- Keeps a 15 mm toothed belt from creeping down off the fixed pulley at a robot arm's shoulder. The pulley is cut from toothed bar and has no rim of its own.
- It lies on the reducer's flange, 74 mm across, whose top face is the datum. The reducer's 54 mm body stands up through the middle and also centres the pulley.
- The pulley's underside is 1 mm above the datum. Eight M3 screws on a 64 mm circle pass down through pulley and reducer.
- The belt's lower edge runs 1.5 mm above the datum. Its back lies on a 78 mm circle.
- The link swings round all this, with an 81 mm bore.
- Load: the light side push of the belt's edge and the screws' clamping. The belt also tries to turn the fixed pulley, with 18 N m at the drive's peak, and this torque passes through the ring to the reducer.
- Quantity: 600 a year, two in each robot.

This ring stands in the way of the belt's edge, in a slot 1 mm high, and passes the pulley's torque to the reducer by friction. A flat washer is enough, laser-cut from 1 mm stainless 304. Steel wears less than aluminium where the belt's edge rubs, and this sheet needs no coating.

The outside diameter has little choice. At 80 mm it stands 1 mm beyond the belt's back all round, so the belt can't climb over it, and still clears the swinging link by 0.5 mm. It overhangs the reducer's flange by 3 mm, which is harmless under so light a push.

The bore is 54.4 mm, 0.2 mm clear of the reducer's body on each side. The pulley needs that body for its own centring, and the ring mustn't compete with it. Eight 3.4 mm holes let the pulley's screws through, and these clamp the ring without any fasteners of its own. With about 1.5 kN in each screw and a friction of only 0.1, the ring's faces hold 8 x 1500 N x 0.1 x 0.032 m = 38 N m, twice the pulley's 18 N m.

CAD program (OpenSCAD, mm):

```openscad
// Shoulder flange. The pulley's screws clamp it on the reducer.

$fn = 192;

PULLEY_FLANGE = [80, 1];  // diameter and thickness
REDUCER_BOLTS = [64, 8];  // bolts: circle, count
REDUCER_BODY = 54;
COVER_PLAY = 0.2;
M3_CLEAR = 3.4;

flange_d = PULLEY_FLANGE[0];
flange_t = PULLEY_FLANGE[1];

module ring(d, count, start = 0) {
    for (k = [0 : count - 1])
        rotate(start + 360 * k / count)
            translate([d / 2, 0])
                children();
}

linear_extrude(flange_t)
    difference() {
        circle(d = flange_d);
        circle(d = REDUCER_BODY + 2 * COVER_PLAY);
        ring(REDUCER_BOLTS[0], REDUCER_BOLTS[1])
            circle(d = M3_CLEAR);
    }
```
